A press brake holds its punches in fifteen clamps under the ram. The setter must be able to trim each clamp's height by about 0.2 mm, so that the bend angle comes out even. This piece sits between ram and clamp and does that.

Zero is the clamp's middle, on the ram's flat underside.

- Clamp body: 150 long, 53 from front to back. Its top lies 18 below the ram at the middle and falls to the right at 1:50.
- Front plate: 15 thick, against the front of ram and clamp body. An M8 screw passes through its slot 9 below the ram, centred 22 to the right, with 12 of sideways travel.
- The next clamp begins 60 away on either side.

The full pressing force of 1,570 kN goes through the fifteen clamps, about 105 kN each. The setting must not creep under it. That makes 2,250 pieces a year.

The piece is a plain taper of 1:50, like the clamp's top. Over the slot's 12 mm it changes the height by 12 / 50 = 0.24 mm.

It is as deep as the clamp body, 53, and covers 145 of its length. The pressure is then 105,000 / (145 x 53) = 14 MPa, light for C45. A slope of 0.02 is far below the friction of steel on steel, so pressing cannot drive it out. The M8 screw only holds it while the clamp is unloaded.

It is milled from flat bar, with both working faces cut in one set-up, because an error between them would tilt the clamp. The finish is blackened.

The length is 180. The thick end stands 35 out beyond the clamp, where it can be tapped, and still leaves room before the next clamp. The M8 thread is in the front face, in the middle of the slot's travel.

The part in OpenSCAD (millimetres):

```openscad
// Clamp wedge, drawn where it sits in the machine: x = 0 is the clamp's middle,
// y = 0 the bend line, 33 behind the wedge's front face, and z = 0 the floor,
// so that the ram's underside lies at z = 1220.

$fn = 96;

eps = 0.01;

PLATE = 70;  // ram and bed
FACE = PLATE / 2;
RAM_BOTTOM = 1220;
CLAMP_W = 150;
CLAMP_FACE = 2 - FACE;
CLAMP_BACK = 20;
CLAMP_PLATE = 15;
WEDGE_Z = 1202;
WEDGE_SLOPE = 1 / 50;

// M8 screw, through the clamp plate into the wedge
SCREW_D = 8;
SCREW_LENGTH = 30;
SCREW_PITCH = 1.25;
SCREW_X = 22;
SCREW_Z = 1211;

left = 5 - CLAMP_W / 2;
right = CLAMP_W / 2 + 35;

function wedge_face(x) = [x, WEDGE_Z - x * WEDGE_SLOPE];

module body() {
    translate([0, CLAMP_BACK, 0])
        rotate([90, 0, 0])
            linear_extrude(height = CLAMP_BACK - CLAMP_FACE)
                polygon([wedge_face(left), wedge_face(right), [right, RAM_BOTTOM], [left, RAM_BOTTOM]]);
}

module tapped() {
    depth = SCREW_LENGTH - CLAMP_PLATE + 2 * SCREW_PITCH;
    translate([SCREW_X, CLAMP_FACE - eps, SCREW_Z])
        rotate([-90, 0, 0])
            cylinder(d = SCREW_D, h = depth + eps);
}

difference() {
    body();
    tapped();
}
```
